A robot's forearm joins the roll drive to the wrist and houses two wrist motors; 500 a year, IP65. Datum: the bend axis and middle plane. The roll reducer's output lies 295 mm behind: spigot 62 mm, eight M4 on 48 mm, a 20 mm cable tube in a 20 × 35 × 7 seal. Its fixed case behind is 112 mm across, with a grease port above and one below at 342 mm; the elbow housing begins at 349 mm. On the axis turns a wrist 89 mm wide, 54 mm in radius, ±120°. Its nose, 88 mm across, reaches 76 mm from the axis, and the 86 mm tool flange 88 mm. One side holds a reducer (spigot 62 mm, six M3 on 71 mm), the other a 55 × 10 mm bearing, at faces 54 mm out. Each motor, 40 mm square, lies crosswise 127.5 mm back, 10° off the centreline, on a plate with two M4 66 mm apart. Its cable clip is held by an M4 to the inside of the opposite side, 42 mm farther back on the same line. Side covers, seven M4 each, end 178 mm back. A conduit holder (M6) stands on top at 130 mm. Load: 250 N, 188 mm ahead of the axis.

The piece is a hollow tube that ends in a fork, so I cast it in sand from A356, with cores for the hollow and the rear socket and walls of 6 mm round the hollow. The skirt at the rear is round inside and squarer outside: it runs from just under 5 mm at its edge to about 20 mm in the corners by the rear wall, which the foundry must feed.

The fork's gap is 92 mm, which leaves 1.5 mm beside the wrist. Its cheeks are 8 mm thick. The reducer's and the bearing's bores are line-bored together, since the wrist turns in both.

At the rear a 10 mm wall bolts to the roll reducer. The load gives 250 × 0.483 = 121 N m there, or 4 × 121 / (8 × 0.048) = 1.3 kN on the worst M4. Those screws are driven from the front, through a 62 mm opening at the root of the fork that is plugged afterwards. Behind the wall a skirt reaches over the fixed case with 2 mm of gap all round.

Windows in the cheeks take the motors, with 12 mm of spare length to slide them for belt tension. Opposite each motor a 40 mm hand hole reaches its cable clip.

The part in CadQuery (millimetres):

```python
"""Forearm."""

import math
import cadquery as cq

NEAR, FAR = -1, 1
LEAD_IN = 0.5
LIGHT = 0.01
STOCK = 2
DRAFT = 1.2
WALL = 6
MARK_D = 3  # a pair of drilled marks across a joint lines up at its zero, and takes a two-pin gauge
FOREARM = 485
MOTOR_SIDE = 40
ROLL_OUTPUT_D, ROLL_OUTPUT_CIRCLE, ROLL_FLANGE = 62, 48, 32
BEND_SPIGOT_D, BEND_CIRCLE = 62, 71
PILOT = 3
NOSE_X = -136
NOSE_D = 124
ROLL_CASE_D = 112
ROLL_CASE_X = -132
ROLL_CASE_T = 26
ROLL_PORT_Z = 11  # a grease port above and one below, reached through the forearm's skirt
ROLL_SEAL_D = 35
FOREARM_END = FOREARM + NOSE_X - 1
ROLL_FACE, FOREARM_WALL = FOREARM + ROLL_CASE_X - ROLL_CASE_T - ROLL_FLANGE, 10
FOREARM_ROWS = [(-57, -57, 57, 75, 4), (8, -57, 57, 75, 4), (80, -64, 64, 77, 4), (175, -68, 68, 77, 3.8), (270, -68, 68, 76, 3.3), (320, -66, 66, 71, 2.6), (346, -63, 63, 64, 2.05), (354, -62, 62, 62, 2)]
FOREARM_CROWN = 57
WRIST_GAP, COVER_Y, COVER_END, CROTCH, CROTCH_SEAL = 46, 54, 178, 78, (62, 7)
WRIST_SLOT = [(-80, -90), (108, -90), (CROTCH, -40), (CROTCH, 40), (108, 90), (-80, 90)]
WRIST_COVER_SCREWS = [(-46.5, 0), (0, -46.5), (0, 46.5), (166, -55), (166, 55)]
CROTCH_SCREWS = [(92, -54), (92, 54)]
HOLDER_X, FOREARM_PAD, FOREARM_PAD_W = 130, [(108, -62), (112, -70), (164, -70), (168, -62)], 32
PULLEY_TEETH = 30
BELT_PITCH = 3
BELT_LENGTH = 345
BELT_CENTRES, BELT_ANGLE = (BELT_LENGTH - PULLEY_TEETH * BELT_PITCH) / 2, 10
MOTOR_PLATE_CIRCLE = 66
CLIP_X = 42
HAND_HOLE_D, HAND_HOLE = 40, (140, -28)  # in the cheek behind each motor, beside its cable clip and over its plugs
WRIST_BEARING_D = 55
SCREW_RELIEF_D = 58


def polar(r, angle):
    return r * math.cos(math.radians(angle)), r * math.sin(math.radians(angle))


def side(way, y, z=0.0, x=0.0):
    """The plane y from the middle that looks out on the near (-1) or the far (1) side."""
    return cq.Plane((x, way * y, z), (1, 0, 0), (0, way, 0))


def outline(x, a0, a1, half, n, slope):
    """A link's section at x, from a0 to a1 and half to each side of the parting. n: 2 an ellipse, 6 nearly square."""
    middle, reach, edges = (a0 + a1) / 2, (a1 - a0) / 2, []
    lean = min(slope * half, 0.6 * reach)
    turns = [k * math.pi / 400 for k in range(401)]
    rise = [abs(math.sin(t)) ** (2 / n) if 0 < k < 400 else 0 for k, t in enumerate(turns)]
    for high in (half, -half):
        fine = [cq.Vector(x, -high * r, middle + (reach - lean * r) * math.copysign(abs(math.cos(t)) ** (2 / n), math.cos(t))) for t, r in zip(turns, rise)]
        run = [0.0]
        for a, b in zip(fine, fine[1:]):
            run.append(run[-1] + (b - a).Length)
        points = [fine[0]]
        for k in range(1, 12):
            s = run[-1] * k / 12
            i = max(j for j, u in enumerate(run) if u <= s)
            points.append(fine[i] + (fine[i + 1] - fine[i]) * ((s - run[i]) / (run[i + 1] - run[i])))
        points.append(fine[-1])
        ways = [cq.Vector(0, -way * high, -lean).normalized() * (run[-1] / 12) for way in (1, -1)]
        edges.append(cq.Edge.makeSpline(points, tangents=ways, parameters=[float(k) for k in range(13)], scale=False))
    return cq.Wire.assembleEdges(edges)


def rounded(row, depth):
    """Rows that close an end over depth with a domed crown."""
    x, a0, a1, half, n = row
    middle, rows = (a0 + a1) / 2, []
    for f in (0.12, 0.2, 0.3, 0.4, 0.5, 0.6, 0.7, 0.8, 0.87, 0.93, 0.97, 0.99, 1):
        wide = (1 - (1 - f * f) ** (n / 2)) ** (1 / n)
        rows.append((x + depth * (1 - math.sqrt(1 - f * f)), middle + (a0 - middle) * f, middle + (a1 - middle) * f, half * wide, 2.4 + (n - 2.4) * f))
    return rows


def even(rows):
    """Rows at even steps, on curves that pass through the given ones and never overshoot them."""
    steps = [math.hypot(b[0] - a[0], max(abs(v - u) for u, v in zip(a[1:4], b[1:4]))) for a, b in zip(rows, rows[1:])]
    rates = [[(v - u) / h for u, v in zip(a, b)] for a, b, h in zip(rows, rows[1:], steps)]
    slopes = [rates[0], *([2 * p * q / (p + q) if p * q > 0 else 0 for p, q in zip(a, b)] for a, b in zip(rates, rates[1:])), rates[-1]]
    out, count = [], min(max(round(sum(steps) / 14), 14), 48)
    for i in range(count):
        s, k = i * sum(steps) / (count - 1), 0
        while k < len(steps) - 1 and s > steps[k]:
            s, k = s - steps[k], k + 1
        t, h = s / steps[k], steps[k]
        out.append([(1 + 2 * t) * (1 - t) ** 2 * a + t * (1 - t) ** 2 * h * p + t * t * (3 - 2 * t) * b + t * t * (t - 1) * h * q for a, b, p, q in zip(rows[k], rows[k + 1], slopes[k], slopes[k + 1])])
    return out


def body(rows, crown, wall=0.0):
    """A smooth solid through the rows; with wall, the room inside it."""
    def slope(k, i):
        a, b = rows[max(k - 1, 0)], rows[min(k + 1, len(rows) - 1)]
        return math.hypot(1, (b[i] - a[i]) / (b[0] - a[0]))

    laid = [(r[0], r[1] + wall * slope(k, 1), r[2] - wall * slope(k, 2), r[3] - wall * slope(k, 3), r[4]) for k, r in enumerate(rows)]
    first, *rest = laid
    laid = even(rounded((first[0] + wall, *first[1:]), crown - wall) + rest)
    near = [(laid[max(k - 1, 0)], laid[min(k + 1, len(laid) - 1)]) for k in range(len(laid))]
    steep = [min(math.hypot(1, max(abs(b[1] - a[1]), abs(b[2] - a[2])) / (b[0] - a[0])), 4) for a, b in near]
    loft = cq.Solid.makeLoft([outline(*r, math.tan(math.radians(DRAFT)) * s) for r, s in zip(laid, steep)])
    return cq.Workplane(obj=loft)


def across(points, half, taper=0.0):
    """An outline of (x, z), drawn out to half on each side of the parting."""
    return cq.Workplane("XZ").polyline(points).close().extrude(half, both=True, taper=taper)


def disc(x0, x1, d):
    """A round along the forearm's axis."""
    return cq.Workplane("YZ", origin=(x0, 0, 0)).circle(d / 2).extrude(x1 - x0)


def drill(plane, points, d, depth):
    """Holes from the plane down."""
    return cq.Workplane(plane).pushPoints(points).circle(d / 2).extrude(-depth)


def seat(plane, d, depth):
    """A round H7 seat from the plane down, with a lead-in at its mouth."""
    return (
        cq.Workplane(cq.Plane(plane.origin, plane.xDir, plane.yDir * -1))
        .polyline([(0, 0), (d / 2 + LEAD_IN, 0), (d / 2, -LEAD_IN), (d / 2, -depth), (0, -depth)])
        .close()
        .revolve(360, (0, 0, 0), (0, 1, 0))
    )


def cover_space(way, y, end):
    """What lies under a wrist cover, from y outward and up to x = end."""
    return cq.Workplane(side(way, y)).center(end - 150, 0).rect(300, 200).extrude(30)


def forearm_room():
    room = body(FOREARM_ROWS, FOREARM_CROWN, WALL)
    room = room.cut(across([(-90, -95), *[(x + WALL + 2, z) for x, z in WRIST_SLOT[1:5]], (-90, 95)], 90))
    for way in (NEAR, FAR):
        room = room.cut(cover_space(way, WRIST_GAP, COVER_END + WALL))
        room = room.cut(drill(side(way, WRIST_GAP + 1), CROTCH_SCREWS, 14, 9))
    room = room.cut(disc(ROLL_FACE - FOREARM_WALL - STOCK, ROLL_FACE + 70, 200))
    room = room.union(disc(ROLL_FACE + PILOT - 0.5, ROLL_FACE + 62, ROLL_CASE_D + 4))
    room = room.union(disc(CROTCH - 3, CROTCH + 13, CROTCH_SEAL[0] - 2 * STOCK))
    for way, d in ((NEAR, BEND_SPIGOT_D), (FAR, WRIST_BEARING_D)):
        motor = (
            cq.Workplane(side(way, 20))
            .transformed(rotate=(0, 0, BELT_ANGLE))
            .center(BELT_CENTRES, 0)
            .rect(MOTOR_SIDE + 12, MOTOR_SIDE + 4)
            .extrude(COVER_Y + STOCK - 20)
            .edges("|Y")
            .fillet(6)
        )
        core = cq.Workplane(side(way, WRIST_GAP - 2)).circle(d / 2 - STOCK).extrude(COVER_Y + STOCK - WRIST_GAP + 2)
        room = room.union(motor).union(core)
    return room


forearm = body(FOREARM_ROWS, FOREARM_CROWN).union(across(FOREARM_PAD, FOREARM_PAD_W / 2, DRAFT))
forearm = forearm.cut(across(WRIST_SLOT, WRIST_GAP))
for way in (NEAR, FAR):
    forearm = forearm.cut(cover_space(way, COVER_Y, COVER_END))
forearm = forearm.cut(forearm_room())
forearm = forearm.cut(disc(ROLL_FACE - FOREARM_WALL - 4, ROLL_FACE - FOREARM_WALL, SCREW_RELIEF_D))

# rear edge, output pilot, seal seat and output screws
forearm = forearm.cut(disc(FOREARM_END, FOREARM_END + 7, NOSE_D + 8))
forearm = forearm.cut(seat(cq.Plane.named("YZ", (ROLL_FACE + PILOT - 0.5, 0, 0)), ROLL_OUTPUT_D, PILOT - 0.5))
forearm = forearm.cut(seat(cq.Plane.named("YZ", (ROLL_FACE, 0, 0)), ROLL_SEAL_D, FOREARM_WALL + STOCK + 1))
forearm = forearm.cut(
    cq.Workplane("YZ", origin=(ROLL_FACE, 0, 0))
    .polarArray(ROLL_OUTPUT_CIRCLE / 2, 22.5, 360, 8)
    .circle(4.5 / 2)
    .extrude(-FOREARM_WALL - STOCK)
)

# plug seat
forearm = forearm.cut(disc(CROTCH - 1, CROTCH + CROTCH_SEAL[1] + 3, CROTCH_SEAL[0]))

# reducer bore with its screws, and bearing seat
CHEEK = COVER_Y - WRIST_GAP
forearm = forearm.cut(seat(side(NEAR, COVER_Y), BEND_SPIGOT_D, CHEEK + 1))
forearm = forearm.cut(seat(side(FAR, COVER_Y), WRIST_BEARING_D - LIGHT, CHEEK + 1))
forearm = forearm.cut(
    cq.Workplane(side(NEAR, COVER_Y)).polarArray(BEND_CIRCLE / 2, 0, 360, 6).circle(3 / 2).extrude(-CHEEK)
)

PLATE_AT = [polar(BELT_CENTRES + x, BELT_ANGLE) for x in (MOTOR_PLATE_CIRCLE / 2, -MOTOR_PLATE_CIRCLE / 2)]
CLIP_AT = polar(BELT_CENTRES + CLIP_X, BELT_ANGLE)
for way in (NEAR, FAR):
    cheek = side(way, COVER_Y)
    # hand hole
    forearm = forearm.cut(drill(side(way, COVER_Y), [HAND_HOLE], HAND_HOLE_D, CHEEK + 1))
    # motor plate screws and clip screw
    forearm = forearm.cut(drill(cheek, PLATE_AT, 4, CHEEK))
    forearm = forearm.cut(drill(cheek, [(CLIP_AT[0], -CLIP_AT[1])], 4.5, CHEEK))
    # cover screws; those at the crotch are blind, with the tap drill running on below the thread
    forearm = forearm.cut(drill(cheek, WRIST_COVER_SCREWS, 4, CHEEK))
    forearm = forearm.cut(drill(cheek, CROTCH_SCREWS, 4, 9))
    forearm = forearm.cut(drill(cheek, CROTCH_SCREWS, 3.3, 9 + 3 * 0.7))
    # way to a grease port
    forearm = forearm.cut(
        cq.Workplane("XY", origin=(FOREARM + ROLL_CASE_X - ROLL_PORT_Z, 0, way * 64.5)).circle(8 / 2).extrude(-way * 7)
    )

# conduit holder
forearm = forearm.cut(cq.Workplane("XY", origin=(HOLDER_X, 0, 67.2)).circle(6 / 2).extrude(-9))

# zero marks
forearm = forearm.cut(drill(side(FAR, 65, 0, FOREARM_END - 4), [(0, 0)], MARK_D, 2.5))
forearm = forearm.cut(cq.Workplane("XY", origin=(0, COVER_Y - 4, -53.5)).circle(MARK_D / 2).extrude(2))

result = forearm
```
